A robot's neck is held down by four upright M4 tie rods that pull up on the underside of a thin plastic deck, sloping by 10 degrees. Alone, the deck would tear. On top of it stands the neck's hollow foot, 180 mm wide and 130 mm long measured along the slope, with 2.5 mm walls. Bring the rods' pull out to that foot.

From the mist pipe's axis, the rods pass at (±50, ±20). On each side a plastic wedge, 20 mm wide and 58 mm long, lies under the part; a front and a rear rod pass through it, and it gives their nuts a level seat. The pipe is 63 mm thick and upright; its hole in the deck is 66 mm. A camera lead runs through 12 mm holes in the plastic parts above and below at (−50, 0), and must not touch a metal edge. A filler funnel begins 70 mm behind the pipe's axis.

A push on the head pulls on the front or the rear pair with 275 N a rod. Dry place, 200 a year.

The pull has to reach the foot's walls, so the part must be a little larger than the foot and stiff enough not to dish. I choose a flat plate of 5052 aluminium, 186 × 134 × 3 mm with 46 mm corners, laser-cut, tumbled and anodised. It reaches 2 to 3 mm past the foot on every side and stays in front of the funnel.

If the pull of one pair went only straight to the nearest wall, the moment would be 550 × 44 = 24 N m. Across the rods' line, less the holes, 118 mm of plate is left, which gives 137 MPa. The alloy yields at about 190, and the side walls help as well.

The rod holes are 6.5 mm, since upright rods cross a tilted plate. The pipe gets 68 mm. The lead's hole is 20 mm, so the 12 mm holes in the plastic hold the lead away from the metal.

The part in FreeCAD (millimetres):

```python
"""Neck plate. Lies under the sloping deck and carries the tie rods' pull out to the neck's foot"""

import FreeCAD as App
import Part
from FreeCAD import Vector


def four(x, y):
    return [(i * x, j * y) for j in (-1, 1) for i in (-1, 1)]


CLEAR = {3: 3.4, 4: 4.5, 5: 5.5, 6: 6.6}  # clearance holes, ISO 273
TUBE_WAY = 66
TIE_X = 50
TIE_Y = 20
NECK_WAY = 12
TIES = four(TIE_X, TIE_Y)
SPREADER_T = 3
NECK_PLATE = (186, 134, 46)


def bore(shape, d, z0, z1, at=((0, 0),)):
    return shape.cut([Part.makeCylinder(d / 2, z1 - z0, Vector(x, y, z0)) for x, y in at])


def slab(w, l, z0, z1, r):
    """Rectangular pad from z0 to z1, with its upright edges rounded."""
    box = Part.makeBox(w, l, z1 - z0, Vector(-w / 2, -l / 2, z0))
    upright = [e for e in box.Edges if e.BoundBox.ZLength > (z1 - z0) / 2]
    return box.makeFillet(r, upright)


NECK_HOLES = {TUBE_WAY: [(0, 0)], CLEAR[4]: TIES}

plate = slab(*NECK_PLATE[:2], 0, SPREADER_T, r=NECK_PLATE[2])
for d, at in NECK_HOLES.items():
    plate = bore(plate, d + 2, 0, SPREADER_T, at)
plate = bore(plate, NECK_WAY + 8, 0, SPREADER_T, [(-TIE_X, 0)])  # the plastic on both sides keeps the camera's lead off this edge

result = plate
Part.show(result)
```
